This tray holds the Raspberry Pi 4 of a puppet set on a classroom table. From the board's corner by the power socket, the 85 x 56 mm board has screw holes at 3.5 and 61.5 mm along and 3.5 and 52.5 mm across; along the near long side are USB-C at 11.2 mm, two HDMI at 26 and 39.5 and audio at 54, all to be plugged in from outside (the USB-C plug is up to 12.35 x 6.5 mm). USB and Ethernet sockets, up to 16 mm high, overhang the far short end by 2.5 mm, and the memory card under the near short end must come out by hand with the housing closed. A cover of 97 x 65 mm, centred on the board, closes the top with screws on a 91 x 59 mm rectangle, and a fan hangs 7 mm below it. We build 20 a year.

Bosses, port windows and walls in one piece, 20 times a year, is work for a printer. I use PETG and print the tray floor down, without supports.

The board sits on four 5.5 mm bosses with its underside 7 mm above the table, which leaves room for the card. Its top is then at 8.4 mm and the tallest sockets end at 24.4, so the walls are 25.6 mm high. The fan ends at 18.6 mm, well above the board.

Walls and floor are 2 mm. The far end is cut down into a wide notch, so that plugs reach the sockets, which end 1.5 mm inside the wall. The long side has four windows; the one for power is 13.2 x 7.4 mm, to pass the plug's body. Their roofs slope at 45 degrees and so print without a bridge.

For the card, an opening 18 mm wide runs through wall and floor and 14 mm inward, enough for two fingertips. The corners are filled for the cover's screws, with 1.9 mm pilot holes.

The model, in FreeCAD:

```python
"""Housing tray."""

import FreeCAD as App
import Part
from FreeCAD import Vector

LEFT, RIGHT = -1, 1
SIDES = (LEFT, RIGHT)
PI, PI_T, PI_Z = (85, 56), 1.4, 7
PI_MID = (PI[0] / 2, PI[1] / 2)
PI_TOP = PI_Z + PI_T
PI_HOLES = [(x, y) for x in (3.5, 61.5) for y in (3.5, 52.5)]  # Raspberry Pi: 58 x 49
POWER_X = 11.2
HDMI_X = (26, 39.5)
AUDIO_X = 54
SIDE_PORT_Z = 1.6
HOUSING = (97, 65)
HOUSING_R = 3
HOUSING_WALL = 2
TRAY_H = 25.6
CORNER_SCREWS = [(PI_MID[0] + i * (HOUSING[0] / 2 - HOUSING_R), PI_MID[1] + j * (HOUSING[1] / 2 - HOUSING_R)) for i in SIDES for j in SIDES]
PLUG_WINDOW = (11, 7.4)
CARD_NOTCH, CARD_REACH = (18, 14), 14  # through wall and floor: two fingertips pinch the memory card
POWER_WINDOW = (13.2, 7.4)  # a USB type C plug is 12.35 x 6.5 at most
BOSS_D = 5.5
PILOT = 1.9


def gabled_window(width, height, depth):
    """Its roof of 45 degrees prints without a bridge."""
    half = width / 2
    outline = [(-half, 0), (half, 0), (half, height), (0, height + half), (-half, height), (-half, 0)]
    wire = Part.makePolygon([Vector(x, 0, z) for x, z in outline])
    return Part.Face(wire).extrude(Vector(0, depth, 0))


length, width = HOUSING
end_wall = PI_MID[0] - length / 2
side_wall = PI_MID[1] - width / 2

tray = Part.makeBox(length, width, TRAY_H, Vector(end_wall, side_wall, 0))
tray = tray.makeFillet(HOUSING_R, [e for e in tray.Edges if e.BoundBox.ZLength > TRAY_H / 2])

cavity = Part.makeBox(
    length - 2 * HOUSING_WALL,
    width - 2 * HOUSING_WALL,
    TRAY_H,
    Vector(end_wall + HOUSING_WALL, side_wall + HOUSING_WALL, HOUSING_WALL),
)
cavity = cavity.cut([Part.makeCylinder(HOUSING_R - 0.1, TRAY_H, Vector(x, y, HOUSING_WALL)) for x, y in CORNER_SCREWS])
tray = tray.cut(cavity)

bosses = [Part.makeCylinder(BOSS_D / 2, PI_Z, Vector(x, y, 0)) for x, y in PI_HOLES]
tray = tray.multiFuse(bosses).removeSplitter()

down = Vector(0, 0, -1)
cuts = [Part.makeCylinder(PILOT / 2, PI_Z - 1.2, Vector(x, y, PI_Z), down) for x, y in PI_HOLES]
cuts += [Part.makeCylinder(PILOT / 2, 9, Vector(x, y, TRAY_H), down) for x, y in CORNER_SCREWS]

# USB and Ethernet drop into a notch; power, HDMI, audio and the memory card have windows
notch_width = width - 4 * HOUSING_R + 1
cuts.append(
    Part.makeBox(
        4 * HOUSING_WALL,
        notch_width,
        TRAY_H,
        Vector(PI_MID[0] + length / 2 - 2 * HOUSING_WALL, PI_MID[1] - notch_width / 2, PI_Z + 0.6),
    )
)
for x, window in ((POWER_X, POWER_WINDOW), *((x, PLUG_WINDOW) for x in (*HDMI_X, AUDIO_X))):
    cuts.append(gabled_window(*window, HOUSING_WALL).translated(Vector(x, side_wall, PI_TOP + SIDE_PORT_Z - 3.6)))

card_window = gabled_window(*CARD_NOTCH, CARD_REACH)
card_window.Placement = App.Placement(Vector(end_wall, PI_MID[1], 0), App.Rotation(Vector(0, 0, 1), -90))
cuts.append(card_window)

result = tray.cut(cuts).removeSplitter()
Part.show(result)
```
